Needed: a support that holds a cable loom and a spindle hose away from the side of a robot's lower arm, near the elbow. Both run lengthwise along the arm.

The arm offers a flat pad with two M8 threads, 222 mm apart along the arm. Take the midpoint between them as datum: u forward, v up the arm, w outward from the pad. The pad reaches from u -36 to +20 and v ±125.

Each line is held by a P-clip on one M6 screw. The loom's screw is at u +5, v -80, the hose's at u -101, v -55, and both clips seat at w 68, facing outward. Stay within v ±140 and u +40.

The hanging loops weigh about 5 kg; with the arm swinging, allow 200 N in any direction. The M8 screws must be reachable with the bracket in place. Indoors, dusty. 1,000 a year.

One strip of 6 mm S235, laser-cut and bent twice, does the job: a foot on the pad, a riser, and a leaf that folds back over the foot to carry both clips. The outside height is 68 mm, as the clips ask. The inner bend radius is 9 mm, one and a half times the thickness.

Folding back would hide the M8 screws, so the leaf is narrower than the foot, 194 against 250 mm. The riser tapers between them. The screws, at v ±111, lie 14 mm outside the leaf's edges and a key goes straight in.

The hose clip sits near the leaf's free end, about 125 mm from the riser. There 200 N gives 25 N m, or 21 MPa across the 194 mm width. The clips' M6 threads are cut in the sheet itself, which leaves no loose nuts behind the leaf. The bracket is coated against rust.

CAD program (CadQuery, mm):

```python
"""Upper bracket. Its x, y and z run along u, v and w; its origin lies on the pad at u -14, v 0, at the foot's free edge."""

import cadquery as cq

CLEARANCE = {8: 9}  # ISO 273, medium
BRACKET = 6
RADIUS = 1.5 * BRACKET  # inside the bends
OUTER = RADIUS + BRACKET
FOOT, WEB, SHELF = 27, 38, 124  # flat lengths of the legs
WIDTH = 250
NARROW = WIDTH - 2 * 28
HEIGHT = WEB + 2 * OUTER

# the bent strip, seen from the side
strip = (
    cq.Workplane("XZ")
    .lineTo(FOOT, 0)
    .tangentArcPoint((FOOT + OUTER, OUTER), relative=False)
    .lineTo(FOOT + OUTER, OUTER + WEB)
    .tangentArcPoint((FOOT, HEIGHT), relative=False)
    .lineTo(FOOT - SHELF, HEIGHT)
    .lineTo(FOOT - SHELF, HEIGHT - BRACKET)
    .lineTo(FOOT, HEIGHT - BRACKET)
    .tangentArcPoint((FOOT + RADIUS, OUTER + WEB), relative=False)
    .lineTo(FOOT + RADIUS, OUTER)
    .tangentArcPoint((FOOT, BRACKET), relative=False)
    .lineTo(0, BRACKET)
    .close()
    .extrude(WIDTH / 2, both=True)
)

# its width, which tapers along the middle leg
front = (
    cq.Workplane("YZ")
    .polyline([
        (-WIDTH / 2, 0),
        (WIDTH / 2, 0),
        (WIDTH / 2, OUTER),
        (NARROW / 2, OUTER + WEB),
        (NARROW / 2, HEIGHT),
        (-NARROW / 2, HEIGHT),
        (-NARROW / 2, OUTER + WEB),
        (-WIDTH / 2, OUTER),
    ])
    .close()
    .extrude(SHELF, both=True)
)

bracket = strip.intersect(front).edges("|Z").fillet(5)

# Clearance holes for the screws at its foot, and a tapped hole for each clip.
result = (
    bracket
    .copyWorkplane(cq.Workplane("XY", origin=(0, 0, BRACKET)))
    .pushPoints([(14, s * (WIDTH / 2 - 14)) for s in (-1, 1)])
    .hole(CLEARANCE[8], BRACKET)
    .copyWorkplane(cq.Workplane("XY", origin=(0, 0, HEIGHT)))
    .pushPoints([(FOOT - 8, -80), (FOOT - 114, -55)])
    .hole(6, BRACKET)
)
```
